Each leg of a drone plugs into a socket and is held there by a hand-tightened nut, which is your part. There are two legs, so 2,000 a year.

Datum: the socket's lower end, z up along the leg. The socket has an M24 x 1.5 outside thread from z = 0 to 17 and goes on above it at 24 mm. The leg's end fitting is 21 mm across from z = -17 to 0; its lower face, around a 16 mm tube, is where you pull. An O-ring at z = -14 stands out to 22.6 mm and should drag in your bore, so that vibration can't undo the nut.

The fitting's spigot takes the bending of a landing inside the socket. The nut keeps the joint shut, at 2 N m by hand, about 400 N of pull. When loose it slides down the tube. Expect wet gloves, mud and sun.

A wet glove has to turn this nut, so it is thick: 31.5 mm across, with eight flutes 1.1 mm deep. Moulded in PA6-GF30 the flutes cost nothing. The thread is cut on the lathe afterwards, which spares the mould an unscrewing core.

At the bottom a lip 2.5 mm thick with a 16.6 mm hole hooks under the fitting's lower face and still slides on the tube. Above it the bore is about 22 mm, so the O-ring is squeezed by roughly 0.25 mm all round.

The thread runs from z = -1.5 to 7.5 and so engages 7.5 mm of the socket, five turns. A pull of 400 N loads it by less than 2 MPa in shear. Behind it at least 2.2 mm of wall remains under the flutes. The bore then opens to 25 mm and the skirt goes on to z = 17, so it covers the socket's whole thread and keeps mud off it.

The part in FreeCAD (millimetres):

```python
"""Leg sleeve. It stands on its lower end, z up: z = 0 here is z = -19.5 from the socket's lower end.
The START and ZS values count along the leg from a point 250 mm below the socket's lower end."""

import math
import FreeCAD as App
import Part
from FreeCAD import Vector

LOCK_PITCH = 1.5
LEG_D = 16
FERRULE_D = 21
FERRULE_START = 233
SOCKET_D = 24
SOCKET_START = 250
SLEEVE_D, SLEEVE_ZS, SLEEVE_FLUTES = 31.5, (230.5, 267), 8


def tan(degrees):
    return math.tan(math.radians(degrees))


def polar(r, degrees):
    return r * math.cos(math.radians(degrees)), r * math.sin(math.radians(degrees))


def turned(profile):
    """A round solid from (radius, place along the axis) points."""
    points = [Vector(r, 0, z) for r, z in profile]
    face = Part.Face(Part.makePolygon(points + points[:1]))
    return face.revolve(Vector(0, 0, 0), Vector(0, 0, 1), 360)


def ribbed(d, ribs, deep, land, z, scale=1):
    """The outline of a grip at height z: ribs with sloping flanks; land is the share of a pitch that a rib's crest takes."""
    step, flank = 360 / ribs, math.degrees(0.7 * deep / (d / 2))
    corners = [(d / 2, -land * step / 2), (d / 2, land * step / 2), (d / 2 - deep, land * step / 2 + flank), (d / 2 - deep, step - land * step / 2 - flank)]
    points = [Vector(*polar(r * scale, a + k * step), z) for k in range(ribs) for r, a in corners]
    return Part.makePolygon(points + points[:1])


def grip(d, ribs, deep, land, z0, z1):
    """Narrows from z0 to z1, for draft."""
    scale = 1 - 2 * abs(z1 - z0) * tan(1.2) / d
    return Part.makeLoft([ribbed(d, ribs, deep, land, z0), ribbed(d, ribs, deep, land, z1, scale)], True, True)


def nut_bore(d, z0, z1, mouth=0.3):
    """A 1.5 mm thread from its coned mouth at z0 to z1, and the bore behind it."""
    way, core = math.copysign(1, z1 - z0), (d - LOCK_PITCH) / 2
    return [(d / 2 + mouth, z0), (d / 2, z0 + way * mouth), (d / 2, z1), (core, z1)]


SLEEVE_L, SLEEVE_THREAD = SLEEVE_ZS[1] - SLEEVE_ZS[0], (SOCKET_START - SLEEVE_ZS[0] + 7.5, SOCKET_START - SLEEVE_ZS[0] - 1.5)


def sleeve_room():
    lip = FERRULE_START - SLEEVE_ZS[0]
    return turned([(0, SLEEVE_L), (SOCKET_D / 2 + 0.5, SLEEVE_L), *nut_bore(SOCKET_D, *SLEEVE_THREAD), (FERRULE_D / 2 + 0.5, lip), (LEG_D / 2 + 0.35, lip), (LEG_D / 2 + 0.3, 0), (0, 0)])


nose = SLEEVE_D / 2 - 2.2
sleeve = grip(SLEEVE_D, SLEEVE_FLUTES, 1.1, 0.62, SLEEVE_L, 3.5)
sleeve = sleeve.fuse(turned([(0, 0), (nose - 2.5, 0), (nose, 2), (nose + 0.2, 3.5), (0, 3.5)]))
sleeve = sleeve.cut(sleeve_room())

result = sleeve
Part.show(result)
```
